- Joins a welding robot's lower arm to its rolling forearm. It hangs far out, so weight counts.
- Datum: elbow axis; x along the forearm, y away from the lower arm, z up.
- Elbow reducer: pilot 156, seat y −26, sixteen M8 on 174, clamped by a threaded steel ring of 196.
- Elbow motor: seat y 18, pilot 70, four M6 on 90; enters from +y.
- Forearm reducer, on z 250: seat x 323, pilot 115, twelve M5 on 132, flange 147. Tilt 470 N m.
- Roll motor's plate: two M6 at x 262, z 306, y 0 and 28; enters from −y.
- Cable-tube holder: face x 120, bore 55, two M5 70 apart.
- Lower arm's buffer: 40 diameter, radius 121, y −82; met 76.5° below square with about 20 kN.
- Wire feeder on top: four M8 on 90 × 60.
- 200 a year.

Two drives at right angles, with leads running between them, call for one hollow casting. Sand-cast A356 keeps it light, and 200 a year pays for patterns but not for a permanent mould. Walls are about 8 mm, with 3 mm left on the machined faces.

One room runs from the motor bay up the column into the head. Its core comes out through the bay, the head's side and the barrel, and the motors go in by the first two of these openings.

The barrel is 168 across round a bore of 148, so its wall is 10. The tilt loads the worst M5 with 4 × 470 ÷ (12 × 0.132) = 1.2 kN, which threads 16 deep in aluminium hold easily. The elbow's M8 screws pass through the housing into the steel ring, so no aluminium thread carries that joint.

A lug below the elbow axis reaches y −103 and meets nearly the whole face of the buffer. Its root corners may yield in a hard overrun and must then be checked for cracks.

The model, in build123d:

```python
"""Elbow housing."""

import functools
import math
from collections import namedtuple
from build123d import *

ELBOW_OFFSET = 250  # J3 to the J4 line
GROUND = Location()
DRAFT = math.tan(math.radians(1.2))
STOCK = 3  # left on castings for machining
PRINT = 28  # how far cores reach into the sand
LEAD = 0.8  # lead-in chamfer of bores and spigots
PITCH = {3: 0.5, 4: 0.7, 5: 0.8, 6: 1, 8: 1.25, 10: 1.5, 12: 1.75, 14: 2}
CLEARANCE = {3: 3.4, 4: 4.5, 5: 5.5, 6: 6.6, 8: 9, 10: 11, 12: 13.5, 14: 15.5}
HARD_WASHER = {6: (6.4, 11, 1.6), 8: (8.4, 15, 1.6), 12: (13, 20, 2)}  # ISO 7092, 300 HV
ZERO_PIN, NOTCH = 6, 3.175  # at an axis's zero, this pin passes through two holes, or this blade lies in two notches
Buffer = namedtuple("Buffer", "d height stud")  # the stud is as long as it is thick
BUFFER_GAP = 1.5
ELBOW_BUFFER = Buffer(40, 40, 8)
ELBOW_DOWN = 75
CONDUIT_THREAD = 36
FITTING_PITCH = 1.5
FITTING_SEAT = 48


def point(way, at, spot=(0, 0)):
    xyz = list(spot)
    xyz.insert("XYZ".index(way[-1]), at)
    return Vector(xyz)


def sign(way):
    return -1 if way[0] == "-" else 1


def face_plane(way, at, spot=(0, 0)):
    return Plane(point(way, at, spot), x_dir=point(way, 0, (1, 0)), z_dir=point(way, sign(way)))


def polar(radius, angle, centre=(0, 0)):
    return centre[0] + radius * math.cos(math.radians(angle)), centre[1] + radius * math.sin(math.radians(angle))


def ring(radius, count, first=0, centre=(0, 0)):
    return [polar(radius, first + 360 * k / count, centre) for k in range(count)]


def grid(us, vs):
    return [(u, v) for u in us for v in vs]


def rectangle(u0, u1, v0, v1, r):
    return [(u0 + r, v0 + r, r), (u1 - r, v0 + r, r), (u1 - r, v1 - r, r), (u0 + r, v1 - r, r)]


def around(centre, half, more, r):
    return rectangle(centre[0] - half[0] - more, centre[0] + half[0] + more, centre[1] - half[1] - more, centre[1] + half[1] + more, r)


def arcs(circles, inset=0):
    """An outline runs anticlockwise round circles (u, v, r), joined by tangents; r < 0 is a hollow. Gives each arc: centre, r, first and last angle."""
    ways = [math.degrees(math.atan2(b[1] - a[1], b[0] - a[0]) - math.acos((a[2] - b[2]) / math.dist(a[:2], b[:2])))
            for a, b in zip(circles, circles[1:] + circles[:1])]
    return [((u, v), r - inset, first, first + ((last - first) % 360 if r > 0 else -((first - last) % 360)))
            for (u, v, r), first, last in zip(circles, ways[-1:] + ways, ways)]


def outline(way, at, circles, inset=0):
    if len(circles) == 1:
        return Wire.make_circle(circles[0][2] - inset, face_plane(way[-1], at, circles[0][:2]))
    bends = [[point(way, at, polar(r, a, centre)) for a in (first, (first + last) / 2, last)] for centre, r, first, last in arcs(circles, inset)]
    return Wire([edge for a, b in zip(bends, bends[1:] + bends[:1]) for edge in (Edge.make_three_point_arc(*a), Edge.make_line(a[2], b[0]))])


def prism(way, circles, start, end, inset=0):
    return Solid.extrude(Face(outline(way, start, circles, inset)), point(way, end - start))


def rod(way, d, start, end, spot=(0, 0)):
    return prism(way, [(*spot, d / 2)], start, end)


def slab(way, circles, low, high, parting=0, edges=(0, 0), inset=0, draft=DRAFT):
    """An outline drawn from low to high, with draft away from the parting and its two rims rounded."""
    levels = [low, parting, high] if low < parting < high and draft else [low, high]
    solid = Solid.make_loft([outline(way, at, circles, inset + draft * abs(at - parting)) for at in levels], ruled=True)
    for end, radius in zip((0, -1), edges):
        if radius:
            solid = solid.fillet(radius, solid.faces().sort_by(getattr(Axis, way))[end].edges())
    return solid


def turned(way, profile, spot=(0, 0), flared=False):
    """A profile of (diameter, place along the axis), revolved. flared: its last stretch is an arc that starts along the axis."""
    corners = [point(way, at, (spot[0] + d / 2, spot[1])) for d, at in profile]
    rim = Wire.make_polygon(corners)
    if flared:
        rim = Wire([*Wire.make_polygon(corners[-1:] + corners[:-1], close=False).edges(), Edge.make_tangent_arc(corners[-2], point(way, 1), corners[-1])])
    return Solid.revolve(Face(rim), 360, Axis(point(way, 0, spot), point(way, 1)))


def cone(way, spot, *steps):
    """A solid of revolution through steps of (diameter, place along the axis)."""
    return turned(way, [(0, steps[0][1]), *steps, (0, steps[-1][1])], spot)


def edge_frame(circles, after, distance, y, lean=0):
    """A frame on the straight that follows one arc of a side outline, distance along it; its z points outward."""
    centre, r, _, angle = arcs(circles)[after]
    x, z = polar(distance, angle + 90, polar(r - DRAFT * abs(y), angle, centre))
    return Pos(x, y, z) * Rot(0, 90 - angle, 0) * Rot(lean, 0, 0)


Facing = namedtuple("Facing", "name way at frame", defaults=[GROUND])  # all beyond this plane is taken off
Pocket = namedtuple("Pocket", "name way top at circles frame", defaults=[GROUND])  # from top down to its floor
Slot = namedtuple("Slot", "name way top at ends width frame", defaults=[GROUND])  # one cutter wide
Bore = namedtuple("Bore", "name way top at d spot lead frame", defaults=[(0, 0), LEAD, GROUND])  # a seat with a lead-in
Holes = namedtuple("Holes", "name way at spots d depth kind pitch blind frame", defaults=["drill", 0, False, GROUND])


def tapped(name, way, at, spots, size, depth, blind=True, pitch=0, frame=GROUND):
    return Holes(name, way, at, spots, size, depth, "tap", pitch or PITCH[size], blind, frame)


def lead_in(name, way, at, d, spot=(0, 0)):
    """The chamfer at the far end of a bore that is cut from the other side."""
    return Bore(name, way, at, at - sign(way) * LEAD, d, spot)


def clear(name, way, at, spots, size, depth):
    return Holes(name, way, at, spots, CLEARANCE[size], depth)


def sunk(name, way, seat, spots, d, height, frame=GROUND):
    """Counterbores or spot faces, from height above their seat."""
    return Holes(name, way, seat + sign(way) * height, spots, d, height, "flat", 0, True, frame)


def reamed(name, way, at, spots, d, depth, blind=True):
    return Holes(name, way, at, spots, d, depth, "ream", 0, blind)


def pilot_hole(holes):
    """The drill that goes before a tap or reamer: its diameter, and how much deeper it goes in a blind hole."""
    return (round(holes.d - holes.pitch + 0.01, 1), 2.5 * holes.pitch) if holes.kind == "tap" else (round(holes.d) - 0.2, 1)


def removed(feature):
    """The solids that a feature takes away."""
    way, out = feature.way, sign(feature.way)
    if isinstance(feature, Facing):
        solids = [rod(way, 4000, feature.at, feature.at + out * 300)]
    elif isinstance(feature, Pocket):
        solids = [prism(way, feature.circles, feature.at, feature.top)]
    elif isinstance(feature, Slot):
        solids = [prism(way, [(*end, feature.width / 2) for end in feature.ends], feature.at, feature.top)]
    elif isinstance(feature, Bore):
        mouth = [(feature.d, feature.top - out * feature.lead), (feature.d + 2 * feature.lead, feature.top)] if feature.lead else [(feature.d, feature.top)]
        solids = [cone(way, feature.spot, *[(feature.d, feature.at)] * (abs(feature.top - feature.at) > feature.lead + 0.01), *mouth)]
    else:
        end = feature.at - out * feature.depth
        steps = [(feature.d, feature.at), (feature.d, end)]
        if feature.blind and feature.kind in ("tap", "ream"):
            drill, further = pilot_hole(feature)
            steps += [(drill, end), (drill, end - out * further)]
        solids = [cone(way, spot, *steps) for spot in feature.spots]
    return [feature.frame * solid for solid in solids]


def machine(features):
    for feature in features:
        add(removed(feature), mode=Mode.SUBTRACT)


Servo = namedtuple("Servo", "frame body length flange pilot proud circle screw shaft tip shoulder key plug")
SERVO_1KW = Servo(80, 112, 140, 8, 70, 3, 90, 6, 19, 35, 6, 6, 16)
Wave = namedtuple("Wave", "flange thick circle screw body depth face length bore shaft proud output out_circle out_count out_screw end end_circle end_screw")
WAVE_32 = Wave(147, 11, 132, 5, 115, 32.5, 25, 65.5, 55, 60, 1, 97, 72, 12, 5, 69, 62, 3)


def motor_spots(servo, centre=(0, 0)):
    return ring(servo.circle / 2, 4, 45, centre)


ELBOW_STOP_RADIUS, ELBOW_STOP_Y, ELBOW_STOP_ANGLE = 121, -82, 71
ELBOW_LUG_TOP = ELBOW_STOP_Y - ELBOW_BUFFER.d / 2 - 1
ELBOW_ZERO_RADIUS, ELBOW_ZERO_ANGLE, ZERO_EAR = 112, 115, 11  # an ear on the arm and one on the elbow, in line with the forearm square to the arm
ELBOW_FACE, ELBOW_SIDE, ELBOW_SHOULDER, BAY_RIM, ELBOW_WALL = -58, -55, 50, 120, 8
ELBOW_SEAT, ELBOW_PILOT, ELBOW_FLOOR, ELBOW_MOTOR_SEAT, ELBOW_RING_D = -26, 156, -5, 18, 196
THROAT = (52, 262)
COLUMN = [(0, 0, 110), (-130, 400, 522), (330, 208, 30), (235, 235, 20), (*THROAT, -150)]
COLUMN_WAIST = [(0, 0, 108.3), (-200, 410, 560), (278, 158, 34), (208, 185, 14), (*THROAT, -151.7)]
BAY = [(0, 0, 107.4), (-400, 440, 700), (168, 85, 42), (158, 108, 24), (*THROAT, -152.6)]
HEAD_REAR, HEAD_FRONT, HEAD_NEAR, HEAD_FAR, HEAD_TOP = 120, 303, -112, 80, 342
HEAD = [(131, 254, 16), (208, 210, 24), (HEAD_FRONT - 26, 232, 26), (HEAD_FRONT - 18, HEAD_TOP - 18, 18), (131, HEAD_TOP - 16, 16)]
CHIN, CHIN_ROOT = [(214, 214, 18), (274, 235, 23), (222, 252, 20)], [(200, 122, 25), (290, 180, 25), (220, 252, 20)]
PANEL, PANEL_DEPTH = [(134, 16, 10), (156, 22, 10), (212, 86, 10), (100, 86, 10)], 1.5  # sunk in the column's near side
ROLL = (0, ELBOW_OFFSET)
BARREL_FRONT, BARREL_D = 372, 168
ROLL_SEAT = 323
ROLL_LEDGE = 262
HOLDER_PILOT = 55
JUNCTION = (110, 42)
TORCH_PORT = edge_frame(HEAD, 0, 54, -86, math.degrees(math.atan(DRAFT)))
ELBOW_PORT = Rot(0, -190, 0) * Pos(105, 62, 0) * Rot(0, 90, 0)  # the harness enters here
ELBOW_ZERO = [polar(r, ELBOW_ZERO_ANGLE + 90) for r in (90, ELBOW_ZERO_RADIUS)]
ELBOW_LUG_ANGLE = 90 + ELBOW_STOP_ANGLE + ELBOW_DOWN + BUFFER_GAP
ELBOW_LUG_FACE, LUG_FOOT = Rot(0, -ELBOW_LUG_ANGLE, 0), ELBOW_FACE - STOCK
ELBOW_LUG = [(100, -16, 5), (137, 5 - STOCK, 5), (130, 38, 5), (91, 46, 5)]
BRACKET_ROOT = [(86, -26, 5), (99, -22, 5), (101, 18, 5), (86, 26, 5)]
LUG_INSIDE = [(*polar(102, ELBOW_LUG_ANGLE + 10 + side * 24), 11) for side in (-1, 1)]  # room for the elbow ring to pass
FEEDER_SEAT, FEEDER_X, FEEDER_Y = HEAD_TOP + 4, (150, 240), (-5, 55)  # two pads for the wire feeder
ELBOW_CASE_SPOTS, ELBOW_CASE_SEAT = ring(87, 16, 11.25), 13.5
ELBOW_CASE_SEATS = sunk("elbow reducer screw heads", "+Y", ELBOW_CASE_SEAT, ELBOW_CASE_SPOTS, HARD_WASHER[8][1] + 1, BAY_RIM - ELBOW_CASE_SEAT)
ELBOW_VENT_HOLE = tapped("grease vent", "-X", -108, [(ELBOW_FLOOR, 0)], 10, 11, False, 1)
ELBOW_MOTOR_HOLES = tapped("elbow motor", "+Y", ELBOW_MOTOR_SEAT, motor_spots(SERVO_1KW), 6, 14)
JUNCTION_HOLES = tapped("plug block", "+Y", ELBOW_MOTOR_SEAT, [(JUNCTION[0], JUNCTION[1] + v) for v in (-42, 42)], 5, 12)
BAY_HOLES = tapped("bay cover", "+Y", BAY_RIM, [*(polar(100, a) for a in (112.5, 180, 247.5, 315)), (150, 17), (145, 120)], 5, 10)
SIDE_HOLES = tapped("side cover", "-Y", HEAD_NEAR, [(128, 332), (270, 333), (294, 290), (290, 221), (208, 195), (137, 242)], 4, 9)
REAR_HOLES = tapped("rear cover", "-X", HEAD_REAR, [(-94, 251), (-94, 330), (-18, 330), (61, 330), (61, 251), (-54, 251)], 4, 8)
ROLL_CASE_HOLES = tapped("roll reducer", "+X", ROLL_SEAT, ring(WAVE_32.circle / 2, 12, 0, ROLL), WAVE_32.screw, 16)
HOLDER_HOLES = tapped("tube holder", "-X", HEAD_REAR, ring(35, 2, 0, ROLL), 5, 13, False)
ROLL_PLATE_HOLES = tapped("roll motor plate", "-X", ROLL_LEDGE, [(0, 306), (28, 306)], 6, 16)
ELBOW_CONDUIT_HOLE = tapped("conduit", "+Z", 0, [(0, 0)], CONDUIT_THREAD, 10, False, FITTING_PITCH, ELBOW_PORT)
FEEDER_HOLES = tapped("wire feeder", "+Z", FEEDER_SEAT, grid(FEEDER_X, FEEDER_Y), 8, 15, False)  # set screws close them until it is fitted
FEEDER_SOCKET_HOLE = tapped("user socket", "+Y", HEAD_FAR - 1, [(190, 300)], 16, 9, False, FITTING_PITCH)
TORCH_PORT_HOLE = tapped("torch port", "+Z", 0, [(0, 0)], 20, 10, False, FITTING_PITCH, TORCH_PORT)
ELBOW_CUTS = [
    Facing("side rim", "-Y", HEAD_NEAR), Facing("bay rim", "+Y", BAY_RIM), Facing("barrel face", "+X", BARREL_FRONT),
    Pocket("lug's inner side", "-Y", ELBOW_LUG_TOP, ELBOW_FACE, LUG_INSIDE),
    Pocket("lug's face", "-Y", ELBOW_LUG_TOP, ELBOW_FACE, around((ELBOW_STOP_RADIUS, -15), (33, 15), 0, 10), ELBOW_LUG_FACE),
    Pocket("reducer face", "-Y", ELBOW_FACE - 4, ELBOW_FACE, [(0, 0, 112), (*ELBOW_ZERO[1], ZERO_EAR + 3), *LUG_INSIDE]), Bore("ring seat", "-Y", ELBOW_FACE, ELBOW_SEAT, ELBOW_RING_D),
    Bore("elbow pilot", "-Y", ELBOW_SEAT, ELBOW_FLOOR, ELBOW_PILOT), Bore("elbow motor pilot", "-Y", ELBOW_FLOOR, ELBOW_MOTOR_SEAT + 4, SERVO_1KW.pilot),
    Pocket("motor face", "+Y", ELBOW_MOTOR_SEAT + 4, ELBOW_MOTOR_SEAT, [(0, 0, 61)]), sunk("plug block seats", "+Y", ELBOW_MOTOR_SEAT, JUNCTION_HOLES.spots, 16, 4),
    lead_in("elbow motor pilot", "+Y", ELBOW_MOTOR_SEAT, SERVO_1KW.pilot),
    Pocket("rear face", "-X", HEAD_REAR - 6, HEAD_REAR, rectangle(HEAD_NEAR - 8, HEAD_FAR + 8, 204, HEAD_TOP + 6, 10)),
    Pocket("rear window", "-X", HEAD_REAR, HEAD_REAR + 14, rectangle(-86, 54, 257, 324, 10)), Bore("torch way", "-X", HEAD_REAR, 172, HOLDER_PILOT, ROLL),
    Pocket("motor ledge", "-X", ROLL_LEDGE - 4, ROLL_LEDGE, rectangle(-20, 46, 290, 316.5, 5)),
    Bore("reducer room", "+X", BARREL_FRONT, ROLL_SEAT, WAVE_32.flange + 1, ROLL), Bore("roll pilot", "+X", ROLL_SEAT, ROLL_SEAT - WAVE_32.depth - 3, WAVE_32.body, ROLL),
    sunk("fitting seat", "+Z", 0, [(0, 0)], FITTING_SEAT, 5, ELBOW_PORT), sunk("socket seat", "+Y", FEEDER_SOCKET_HOLE.at, FEEDER_SOCKET_HOLE.spots, 24, 2),
    sunk("grease plug seat", "-X", ELBOW_VENT_HOLE.at, ELBOW_VENT_HOLE.spots, 16, 3), sunk("grease way", "-X", 6 - ELBOW_PILOT / 2, ELBOW_VENT_HOLE.spots, 9, 6 - ELBOW_PILOT / 2 - ELBOW_VENT_HOLE.at),
    Facing("feeder pads", "+Z", FEEDER_SEAT), reamed("elbow zero", "-Y", ELBOW_FACE, ELBOW_ZERO[1:], ZERO_PIN, 12),
    Slot("roll zero", "-Y", -BARREL_D / 2, 1.5 - BARREL_D / 2, [(BARREL_FRONT + 2, ELBOW_OFFSET), (BARREL_FRONT - 9, ELBOW_OFFSET)], NOTCH),
    ELBOW_CASE_SEATS, clear("elbow reducer screws", "-Y", ELBOW_SEAT, ELBOW_CASE_SPOTS, 8, ELBOW_CASE_SEAT - ELBOW_SEAT), ELBOW_VENT_HOLE,
    ELBOW_MOTOR_HOLES, JUNCTION_HOLES, BAY_HOLES, SIDE_HOLES, REAR_HOLES, ROLL_CASE_HOLES, ROLL_PLATE_HOLES,
    HOLDER_HOLES, ELBOW_CONDUIT_HOLE, FEEDER_HOLES, FEEDER_SOCKET_HOLE, TORCH_PORT_HOLE,
]


@functools.cache
def elbow_body():
    drafted = slab("Y", rectangle(HEAD_REAR - 4.5, BARREL_FRONT + 5, 100, 400, 5), -100, 100)
    with BuildPart() as body:
        add(slab("Y", COLUMN, ELBOW_SIDE, ELBOW_SHOULDER, edges=(10, 0)))
        add(slab("Y", PANEL, ELBOW_SIDE - 4, ELBOW_SIDE + PANEL_DEPTH, edges=(0, 4), draft=0), mode=Mode.SUBTRACT)
        add(Solid.make_loft([outline("Y", ELBOW_SHOULDER, COLUMN, ELBOW_SHOULDER * DRAFT), outline("Y", 88, COLUMN_WAIST[:-1] + [(THROAT[0] - 6, THROAT[1], -151.7)]), outline("Y", BAY_RIM + STOCK, BAY)])
            - cone("Y", THROAT, (302.4, ELBOW_SHOULDER - 2), (305.8, BAY_RIM + 5)))  # keeps the draft in the throat
        add(rod("X", BARREL_D, HEAD_FRONT - 30, 400, ROLL) & drafted)
        fillet(body.edges(Select.NEW), 5)
        add(slab("Y", HEAD, HEAD_NEAR - STOCK, HEAD_FAR, edges=(0, 12)))
        add(Solid.make_loft([outline("Y", HEAD_NEAR + 2, CHIN), outline("Y", ELBOW_SIDE + 7, CHIN_ROOT)], ruled=True))
        add(rod("X", 76, 100, 200, ROLL) & drafted)  # entry of the torch lead
        fillet(body.edges(Select.NEW), 4)
        # lug for the elbow's stop, on its bracket
        add([ELBOW_LUG_FACE * Solid.make_loft([outline("Y", LUG_FOOT, ELBOW_LUG), outline("Y", ELBOW_FLOOR, BRACKET_ROOT)], ruled=True),
             ELBOW_LUG_FACE * slab("Y", ELBOW_LUG, ELBOW_LUG_TOP, LUG_FOOT, LUG_FOOT, (3, 0))])
        fillet(body.edges(Select.NEW), 3)
        add(slab("Y", [(0, 0, 106)], ELBOW_FACE - STOCK, -30))
        add(slab("Y", [(*spot, ZERO_EAR) for spot in ELBOW_ZERO], ELBOW_FACE - STOCK, 6, edges=(0, 4)))
        add([slab("Y", rectangle(x - 13, x + 13, HEAD_TOP - 8, FEEDER_SEAT + STOCK, 4), FEEDER_Y[0] - 13, FEEDER_Y[1] + 11) for x in FEEDER_X])
        add(cone("Y", (0, 0), (ELBOW_PILOT - 8, ELBOW_FLOOR - STOCK), (ELBOW_PILOT - 6, ELBOW_SEAT - STOCK), (ELBOW_RING_D - 8, ELBOW_SEAT - STOCK), (ELBOW_RING_D - 3, ELBOW_LUG_TOP)), mode=Mode.SUBTRACT)
    return body.part


@functools.cache
def elbow_core():
    """One room from the motor bay up the column into the head"""
    wall, roll_wall = ELBOW_WALL, ROLL_SEAT - WAVE_32.depth - 0.5
    with BuildPart() as core:
        add(slab("Y", COLUMN, ELBOW_SIDE + wall, ELBOW_SHOULDER - 8, inset=wall, edges=(4, 0)))
        add(Solid.make_loft([outline("Y", 20, COLUMN_WAIST, wall + 1), outline("Y", 76, COLUMN_WAIST, wall + 2), outline("Y", BAY_RIM - 17, BAY, wall + 1)], ruled=True))
        add(slab("Y", BAY, 80, BAY_RIM + PRINT, 80, inset=15))
        add(prism("Y", [(0, 0, 112), (JUNCTION[0] + 6, JUNCTION[1] - 41, 14), (JUNCTION[0] + 6, JUNCTION[1] + 41, 14)], -70, ELBOW_MOTOR_SEAT + STOCK), mode=Mode.SUBTRACT)
        add(rod("X", BARREL_D + 6, roll_wall, 400, ROLL), mode=Mode.SUBTRACT)
        add(slab("Y", HEAD, HEAD_NEAR + 14, HEAD_FAR - wall, inset=wall + 1) & prism("Y", rectangle(HEAD_REAR + 13, roll_wall, 100, 400, 5), -120, 120))
        add(slab("Y", [(u + 4 * (u < 140), v, r) for u, v, r in HEAD], HEAD_NEAR - PRINT, -80, -80, inset=14.5))
        add(prism("X", rectangle(-14, 42, 296, 350, 5), ROLL_LEDGE - STOCK, roll_wall + 1), mode=Mode.SUBTRACT)
        add(cone("X", ROLL, (70, roll_wall - 4), (70, roll_wall), (WAVE_32.body - 6, roll_wall), (WAVE_32.body - 6, ROLL_SEAT + STOCK), (WAVE_32.flange - 5, ROLL_SEAT + STOCK),
                 (WAVE_32.flange - 5, 420))
            & slab("Y", rectangle(200, BARREL_FRONT + 5 + PRINT, 100, 400, 5), -100, 100))
    return core.part


with BuildPart() as elbow:
    add(elbow_body())
    add(elbow_core(), mode=Mode.SUBTRACT)
    machine(ELBOW_CUTS)

result = elbow.part
```
